Inner frame of a 0.7 kg two-wheeled toy robot, 30,000 a year. Datum: floor under mid-axle; X forward, Y left, Z up, mm.
- Body: inside reaches x ±67; wheel wells from y ±47; notches at y ±22, ±38 hold z 45–47.5; 2.6 screws from behind at (53, ±25, 61).
- Gearboxes: |x| < 15.5, |y| 32–47; feet on z 47.4, 2.6 screws at (±24, ±41).
- Four AA cells along X, pitch 14.8, centred x -5.5, z 37.6. Contacts: leaves 4.2 off end walls 56.8 apart; feet on z 53, 2.2 screws at x 27.1 (y ±14.8), -38.1 (y 0, ±22.2). Reversed cells mustn't connect.
- Door, z 27.8–30.2: tongues y ±18, M3x20 screws (-38.5, ±14.5).
- Castor, x -55: stem 9.6, rod 6, spring top z 71, upper stop z 35; 50 N at z 10.
- Chin: 2.6 screws (46, ±14), peg (48, 0).
- Switch: (-52, 26), screws 19 apart.
- Four 1.1 leads held at (-14, 22).

Cells, drives and castor must line up with one another, so one ABS moulding carries them all. Its 2.4 mm deck fills the body's notches and is cut away for the gearboxes.

The cell bay hangs under the deck, 59.6 mm wide inside with walls of about 1.6 mm, which just fits between the gearboxes. Beside each plus contact, ribs stand about 4.4 mm off the end wall and 6.8 mm apart. A cell's 5.5 mm pip passes between them, but a reversed cell's flat end stops short of the 4.2 mm leaf.

A tower rises over the castor to z 74. With the stem held at its mouth and the rod in its roof, a 50 N knock puts only about 50 x 25 / 37 = 34 N on the roof. That roof, 3 mm thick, also takes the spring.

Seats for brass inserts open upward, so each door screw pulls its insert on to a shoulder. A slide forms the windows for the door's tongues; the screw lugs have open slots and need none.

The fork for the leads has a gap of 0.9 mm at the foot, which draft widens to 1.0 mm at the open top, so it grips all four 1.1 mm leads. A gap of 1.1 mm at the foot would widen to 1.2 mm and leave them loose.

The part in FreeCAD (millimetres):

```python
"""Chassis."""

import FreeCAD as App
import Part
from FreeCAD import Vector
from math import cos, hypot, radians, sin, tan

BODY = [
    (22, 69, 69, 66, 2.5, 2.6),
    (52, 69.5, 70, 64, 2.35, 2.6),
    (82, 69.5, 70.5, 62.5, 2.15, 2.6),
    (112, 68.5, 71, 61, 2.05, 2.55),
    (142, 66, 71, 59, 2, 2.5),
    (172, 61.5, 71, 57.5, 2, 2.45),
    (202, 55.5, 69, 56, 2, 2.4),
    (232, 49, 62.5, 51.5, 2, 2.3),
    (262, 42, 45, 39.5, 2, 2.3),
]
WALL = 2.4
DRAFT = 0.7
SEAM = 3  # x of the joint between the shells
SEAM_DRAFT = 1.5
DECK_LUG = (53, 25, 61)
LUG_T = 2
LUG_W = 9
LID_IN = 32
CASE_FLOOR = 47
CASE_R = 15.5
EAR_X = 24
EAR_AT = 41
RUN = 0.2
DECK_Z, DECK_T, DECK_PLAY = 45, 2.4, 0.3
CELL_X = -5.5
CELL_Z = 37.6
CELL_PITCH = 14.8
BAY_L, BAY_W, BAY_WALL, DOOR_Z, DOOR_T = 56.8, 59.6, 1.6, 30.2, 2.4
SHOULDER, SHOULDER_Y, MARK, MARK_X = 4.45, 4.1, (7, 1.4, 0.4), 17  # ribs that only a cell's 5.5 pip passes, and the plus and minus signs
DOOR_SCREW = (-38.5, 14.5)
DOOR_BOSS = 8
DOOR_TONGUE_Y = 18
DOOR_TONGUE_W = 10
CAPTIVE_D = 3
INSERT_D, INSERT_L = 4, 4
CONTACT_W = 6
CONTACT_Z = 53
CONTACT_HOLE_X = 4.2
SWITCH_AT = (-52, 26)
SWITCH_HOLES = 19
SWITCH_TRAVEL = 4
LEAD_D, GRIP_AT, GRIP_H = 1.1, (-14, 22), 6.5  # the fork on the deck for the battery's and the switch's leads
CASTOR_X = -55
CASTOR_TOP = 24.5
CASTOR_RISE = 10.5
CASTOR_STEM, CASTOR_ROD, TOWER_WALL, TOWER_ROOF = 9.6, 6, 1.6, 3
SPRING_Z = 41
SPRING_FITTED = 30
CHIN_SCREW, CHIN_PEG = (46, 14), (48, 0)
BIG, SMALL = (2.6, 10, 4.9, 2.16, 2.05, 2.9, 5.5), (2.2, 8, 4.2, 1.83, 1.75, 2.5, 4.6)
UP = Vector(0, 0, 1)
DOWN = Vector(0, 0, -1)
DECK_TOP = DECK_Z + DECK_T
ROOF_Z = SPRING_Z + SPRING_FITTED
BAY_FRONT, BAY_REAR = CELL_X + BAY_L / 2, CELL_X - BAY_L / 2
SIDES = (1, -1)  # left, right


def block(x0, x1, y0, y1, z0, z1):
    return Part.makeBox(abs(x1 - x0), abs(y1 - y0), abs(z1 - z0), Vector(min(x0, x1), min(y0, y1), min(z0, z1)))


def plate(x, y, length, width, z0, z1):
    """A block centred on (x, y)."""
    return block(x - length / 2, x + length / 2, y - width / 2, y + width / 2, z0, z1)


def rectangle(length, width, at):
    """A level rectangular wire centred on a point."""
    x, y, z = at
    a, b = length / 2, width / 2
    corners = [Vector(x + i * a, y + j * b, z) for i, j in ((-1, -1), (1, -1), (1, 1), (-1, 1), (-1, -1))]
    return Part.makePolygon(corners)


def tapered(length, width, at, height, taper):
    """A rectangular block that narrows from its section at a point."""
    x, y, z = at
    shrink = 2 * abs(height) * tan(radians(taper))
    ends = [rectangle(length, width, at), rectangle(length - shrink, width - shrink, (x, y, z + height))]
    return Part.makeLoft(ends, True, True)


def turned(profile, at=(0, 0, 0), way=UP):
    """A profile of (radius, height) revolved about way."""
    points = [Vector(r, 0, h) for r, h in profile]
    solid = Part.Face(Part.makePolygon(points + points[:1])).revolve(Vector(0, 0, 0), UP, 360)
    solid.Placement = App.Placement(Vector(*at), App.Rotation(UP, way))
    return solid


def post(tip, way, d, length, draft=DRAFT):
    """A boss or core pin, d across at its tip, that widens along way."""
    return Part.makeCone(d / 2, d / 2 + length * tan(radians(draft)), length, Vector(*tip), way)


def bore(mouth, way, d, depth, lead=0.3):
    """A straight hole with a lead-in."""
    return turned([(0, 0), (d / 2 + lead, 0), (d / 2, lead), (d / 2, depth), (0, depth)], mouth, way)


def cored(mouth, way, d, depth, lead=0.3):
    """A deep hole with a lead-in and draft, d across 4 mm under its mouth."""
    slope = tan(radians(0.55))
    return turned([(0, 0), (d / 2 + lead, 0), (d / 2 + (4 - lead) * slope, lead), (d / 2 - (depth - 4) * slope, depth), (0, depth)], mouth, way)


def row(z):
    """The body's section at any height."""
    k = min(max(int((z - BODY[0][0]) // (BODY[1][0] - BODY[0][0])), 0), len(BODY) - 2)
    t = (z - BODY[k][0]) / (BODY[k + 1][0] - BODY[k][0])
    return [a + t * (b - a) for a, b in zip(BODY[k], BODY[k + 1])]


def half_section(z, inset, end):
    """Reach from the seam, half width and fullness of the front (end 1) or rear (-1) half, inset from the skin."""
    below, here, above = row(z - 1), row(z), row(z + 1)
    square = lambda i: here[i] - inset * hypot(1, (above[i] - below[i]) / 2)
    return (square(1) - SEAM, square(3), here[4]) if end > 0 else (square(2) + SEAM, square(3), here[5])


def skin_point(z, angle, inset, end):
    reach, half, full = half_section(z, inset, end)
    c, s = cos(radians(angle)), sin(radians(angle))
    r = (abs(c) ** full + abs(s) ** full) ** (-1 / full)
    return Vector(SEAM + end * reach * r * c, (half - reach * r * c * tan(radians(SEAM_DRAFT))) * r * s, z)


def skin_edge(z, inset, end):
    """A cubic spline through the skin points, with set tangents at the seam."""
    reach, half, _ = half_section(z, inset, end)
    lean, step = tan(radians(SEAM_DRAFT)), reach * radians(15)
    points = [skin_point(z, angle, inset, end) for angle in range(-90, 91, 15)]
    first, last = Vector(end, lean, 0) * step, Vector(-end, lean, 0) * step
    poles = [points[0], points[0] + first * (1 / 3)] + points[1:-1] + [points[-1] - last * (1 / 3), points[-1]]
    weights = [(1 / 4, 7 / 12, 1 / 6)] + [(1 / 6, 2 / 3, 1 / 6)] * 9 + [(1 / 6, 7 / 12, 1 / 4)]
    for _ in range(40):  # settle the poles until the curve passes through every point
        for k, (a, b, c) in enumerate(weights, 2):
            poles[k] = (points[k - 1] - poles[k - 1] * a - poles[k + 1] * c) * (1 / b)
    curve = Part.BSplineCurve()
    curve.buildFromPolesMultsKnots(poles, [4] + [1] * 11 + [4], [float(k) for k in range(13)], False, 3)
    return curve.toShape()


def contact_places():
    """(end, y, link): the contacts that put the four cells in series."""
    return [(1, -CELL_PITCH, True), (1, CELL_PITCH, True), (-1, 0, True), (-1, -1.5 * CELL_PITCH, False), (-1, 1.5 * CELL_PITCH, False)]


def brace(start, end, foot, top, t=1.4):
    """An upright rib between two points of the plan, thinnest at its foot."""
    way = Vector(*end) - Vector(*start)
    solid = tapered(way.Length, t, (way.Length / 2, 0, foot), top - foot, -0.6)
    solid.Placement = App.Placement(Vector(*start), App.Rotation(Vector(1, 0, 0), way))
    return solid


def door_windows(reach):
    return [block(BAY_FRONT - 1, BAY_FRONT + reach, side * DOOR_TONGUE_Y - DOOR_TONGUE_W / 2 - 0.3, side * DOOR_TONGUE_Y + DOOR_TONGUE_W / 2 + 0.3, DOOR_Z - DOOR_T - 0.3, DOOR_Z) for side in SIDES]


def cell_lanes():
    """(y, the end at which its plus pole lies) of each cell."""
    return [((k - 1.5) * CELL_PITCH, (-1) ** k) for k in range(4)]


def shoulder(end, y):
    """A rib beside a plus contact, with a ramp at its foot. It keeps a reversed cell's flat end off the leaf."""
    levels = ((DOOR_Z + 1.5, SHOULDER - 2, 1.2), (CELL_Z - 2.5, SHOULDER - 0.1, 1.3), (DECK_Z + 0.5, SHOULDER, 1.5))
    return Part.makeLoft([rectangle(reach + 0.8, t, (CELL_X + end * (BAY_L - reach + 0.8) / 2, y, z)) for z, reach, t in levels], True, True)


def lug_section(y, z, inset):
    """The outline of a lug and its gussets, drawn in by inset, with round inner corners."""
    x = DECK_LUG[0]
    back, inner, front = x - LUG_T - 5.5 + inset, x - LUG_T - 0.1, x + 0.1 - inset
    half, gap = LUG_W / 2 - inset, LUG_W / 2 - 1.6
    right = [(front, half), (front, -half), (back, -half), (back, -gap - inset), (inner, -gap - inset)]
    left = [(inner, gap + inset), (back, gap + inset), (back, half), (front, half)]
    edges = Part.makePolygon([Vector(a, y + b, z) for a, b in right]).Edges
    edges.append(Part.makeCircle(inset, Vector(inner, y - gap, z), UP, 270, 360))
    edges.append(Part.makeLine(Vector(inner + inset, y - gap, z), Vector(inner + inset, y + gap, z)))
    edges.append(Part.makeCircle(inset, Vector(inner, y + gap, z), UP, 0, 90))
    edges += Part.makePolygon([Vector(a, y + b, z) for a, b in left]).Edges
    return Part.Wire(edges)


def lug_slot(x, y, z, r, depth):
    """A slot along x with a round foot about z, open at the top of the lug."""
    a, b = Vector(x, y - r, z), Vector(x, y + r, z)
    foot = Part.Arc(a, Vector(x, y, z - r), b).toShape()
    sides = Part.makePolygon([b, b + UP * 10, a + UP * 10, a])
    return Part.Face(Part.Wire([foot] + sides.Edges)).extrude(Vector(depth, 0, 0))


def tower(wall, roof, foot):
    """The castor's tower; with no wall and roof, the room in it for stem and spring."""
    return post((CASTOR_X, 0, ROOF_Z + roof), DOWN, CASTOR_STEM - 0.1 + 2 * wall, ROOF_Z + roof - foot, 0.5)


ears = [(a * EAR_X, b * EAR_AT) for a in SIDES for b in SIDES]
switch = [(SWITCH_AT[0], SWITCH_AT[1] + way * SWITCH_HOLES / 2) for way in SIDES]
contacts = [(CELL_X + end * (BAY_L / 2 + CONTACT_HOLE_X), y) for end, y, _ in contact_places()]
chin, door = ([(x, side * y) for side in SIDES] for x, y in (CHIN_SCREW, DOOR_SCREW))
mouth = CASTOR_TOP + CASTOR_RISE

# deck
outline = Part.Face(Part.Wire([skin_edge(DECK_Z + 1, WALL + DECK_PLAY, end) for end in (1, -1)]))
chassis = outline.translated(Vector(0, 0, -1)).extrude(Vector(0, 0, DECK_T))
chassis = chassis.common(plate(0, 0, 200, 2 * CASE_FLOOR - 0.2, DECK_Z - 5, DECK_TOP + 5))
low, high = DECK_Z - 1, DECK_TOP + 1
cuts = [plate(0, side * (LID_IN + 9.7), 2 * CASE_R + 0.4, 20, low, high) for side in SIDES]  # notches for the gearboxes
cuts += [plate(CELL_X + end * (BAY_L / 2 - 2.3), y, 4.2, CONTACT_W + 0.4, low, high) for end in (1, -1) for y, _ in cell_lanes()]  # slots for the contacts
slot = plate(SWITCH_AT[0], SWITCH_AT[1], 4, SWITCH_TRAVEL + 5, low, high)
cuts.append(slot.makeFillet(0.5, [e for e in slot.Edges if e.BoundBox.ZLength > 1]))
cuts.append(Part.makeCylinder(1.6, high - low, Vector(CHIN_PEG[0], CHIN_PEG[1], low)))
chassis = chassis.cut(cuts)

# cell bay
bay_h = DOOR_Z - DOOR_T - 2 - DECK_Z
bay = tapered(BAY_L + 2 * BAY_WALL + 0.4, BAY_W + 2 * BAY_WALL + 0.4, (CELL_X, 0, DECK_Z), bay_h, DRAFT)
bay = bay.cut(tapered(BAY_L, BAY_W, (CELL_X, 0, DECK_Z), bay_h, -DRAFT))
chassis = chassis.fuse(bay).removeSplitter()
chassis = chassis.cut(block(BAY_REAR - 5, BAY_FRONT + 0.4, -40, 40, 0, DOOR_Z - DOOR_T))  # the door lies sunk between the walls
chassis = chassis.cut(door_windows(4) + [block(x, BAY_REAR + 1, y - DOOR_BOSS / 2 - 0.3, y + DOOR_BOSS / 2 + 0.3, 0, DOOR_Z) for x, y in door])
chassis = chassis.fuse([shoulder(end, y + side * SHOULDER_Y) for y, end in cell_lanes() for side in SIDES]).removeSplitter()

# plus and minus in the floor of each lane
marks = []
for y, end in cell_lanes():
    marks += [plate(CELL_X + way * MARK_X, y, MARK[1], MARK[0], DECK_Z - 0.5, DECK_Z + MARK[2]) for way in SIDES]
    marks.append(plate(CELL_X + end * MARK_X, y, MARK[0], MARK[1], DECK_Z - 0.5, DECK_Z + MARK[2]))
chassis = chassis.cut(marks).removeSplitter()

# ribs between the cells
chassis = chassis.fuse([tapered(BAY_L - 14, 1.5, (CELL_X, k * CELL_PITCH, DECK_Z), -4, 3) for k in (-1, 0, 1)]).removeSplitter()

# forked lugs for the screws into the front shell, with their gussets
x, y, z = DECK_LUG
lug_inset = (z + 4 - DECK_TOP) * tan(radians(0.5))
lugs = [Part.makeLoft([lug_section(side * y, DECK_TOP, 0.002), lug_section(side * y, z + 4, lug_inset)], True, True) for side in SIDES]
chassis = chassis.fuse(lugs).removeSplitter()
chassis = chassis.cut([lug_slot(x - LUG_T - 1, side * y, z, BIG[5] / 2, LUG_T + 2) for side in SIDES])

bosses = [post((x, y, DECK_Z - 7), UP, BIG[6], 7.5) for x, y in ears]
bosses += [post((x, y, DECK_Z - 5.5), UP, SMALL[6], 6) for x, y in switch]
bosses += [post((x, y, CONTACT_Z), DOWN, SMALL[6], CONTACT_Z - DECK_TOP + 0.5) for x, y in contacts]
bosses += [post((x, y, DECK_TOP + 6), DOWN, BIG[6], 6.5) for x, y in chin]
bosses += [post((x, y, DOOR_Z), UP, DOOR_BOSS, DECK_Z - DOOR_Z + 0.5) for x, y in door]
bosses += [post((CASTOR_X, 0, mouth), UP, CASTOR_STEM + 4, DECK_Z - mouth + 0.5), tower(TOWER_WALL, TOWER_ROOF, DECK_Z + 1)]
chassis = chassis.fuse(bosses).removeSplitter()
chassis = chassis.fuse([brace((CASTOR_X, 0), at, mouth + 0.5, DECK_Z + 0.5) for at in door]).removeSplitter()

# fork for the leads, its gap 0.2 narrower than a lead at the foot
fork = [tapered(4, 1.8, (GRIP_AT[0], GRIP_AT[1] + side * (LEAD_D - 0.2 + 1.8) / 2, DECK_TOP), GRIP_H, 0.5) for side in SIDES]
chassis = chassis.fuse(fork).removeSplitter()

holes = [cored((x, y, DECK_TOP), DOWN, BIG[4], 10) for x, y in ears] + [cored((x, y, DECK_TOP), DOWN, SMALL[4], 8) for x, y in switch]
holes += [cored((x, y, CONTACT_Z), DOWN, SMALL[4], CONTACT_Z - DECK_Z + 0.1) for x, y in contacts] + [cored((x, y, DECK_Z), UP, BIG[4], 9) for x, y in chin]
holes += [hole for x, y in door for hole in (cored((x, y, DOOR_Z), UP, CAPTIVE_D + 0.6, DECK_Z - DOOR_Z, 0.8), bore((x, y, DECK_TOP), DOWN, INSERT_D, INSERT_L))]
holes += [tower(0, 0, CASTOR_TOP), bore((CASTOR_X, 0, mouth), UP, CASTOR_STEM + 0.4, 0.5, 0.4), bore((CASTOR_X, 0, ROOF_Z), UP, CASTOR_ROD + 2 * RUN, TOWER_ROOF + 1)]
chassis = chassis.cut(holes)

result = chassis.removeSplitter()
Part.show(result)
```
